At the front of a robot's aluminium lid, a 2 mm bonnet slopes over the lid's flat base at 10.9 degrees. M8 screws must clamp that base to the hull through the bonnet. This part carries each screw's force past the gap and keeps rain out of it. At the screw's axis the bonnet's outer face is 17 mm above the base, and its underside 15 mm. A button-head screw, 14 mm across the head, sits on an aluminium sealing ring 8.2 mm inside and 12 mm outside. Clamp force is 5 kN. Base and bonnet are both weldable 5052. We use 160 a year.

Clamped directly, the screw would crush the bonnet into the 15 mm space below it. A solid tube standing on the base takes the force instead.

It is turned from 6061-T6, which welds to the sheet, and is powder-coated with the lid. The outside is 16 mm and the bore 8.5 mm, clear of the M8 thread. The highest pressure is under the sealing ring: 5,000 N on 56 mm² is 89 MPa. The tube itself sees 35 MPa.

At 20 mm long it stands 1.4 mm above the slope on its high side and 4.5 mm on its low side. That leaves an edge to weld all round, and gives the ring a level face above running water. The outer edges have 0.5 mm chamfers.

The part in build123d (millimetres):

```python
"""Bonnet sleeve. Stands on the base and is welded to the bonnet, for a screw at the front of the lid."""

import math
from build123d import *

BONNET_SLEEVE_D, BONNET_SLEEVE_BORE, BONNET_SLEEVE_L = 16, 8.5, 20


def outline(*corners, radius=0):
    """A flat face through corners (u, v), or (u, v, radius) where a corner has a radius of its own."""
    points, path = [Vector(*c[:2]) for c in corners], []
    for k, corner in enumerate(corners):
        p, r = points[k], corner[2] if len(corner) > 2 else radius
        a, b = (points[k - 1] - p).normalized(), (points[(k + 1) % len(points)] - p).normalized()
        half = math.radians(a.get_angle(b)) / 2
        path.append((p + a * (r / math.tan(half)), p + (a + b).normalized() * (r / math.sin(half) - r), p + b * (r / math.tan(half))) if r else (p,))
    edges = []
    for this, following in zip(path, path[1:] + path[:1]):
        if len(this) == 3:
            edges.append(Edge.make_three_point_arc(*this))
        if (following[0] - this[-1]).length > 1e-6:
            edges.append(Edge.make_line(this[-1], following[0]))
    face = Face(Wire(edges))
    return face if face.normal_at().Z > 0 else -face


def section(*corners):
    """Half section (radius, z) of a round piece, to revolve about Z."""
    return Plane.XZ * outline(*corners)


def turned_part(*corners):
    with BuildPart() as part:
        revolve(section(*corners), Axis.Z)
    return part.part


r, bore = BONNET_SLEEVE_D / 2, BONNET_SLEEVE_BORE / 2

result = turned_part((bore, 0), (r - 0.5, 0), (r, 0.5), (r, BONNET_SLEEVE_L - 0.5), (r - 0.5, BONNET_SLEEVE_L), (bore, BONNET_SLEEVE_L))
```
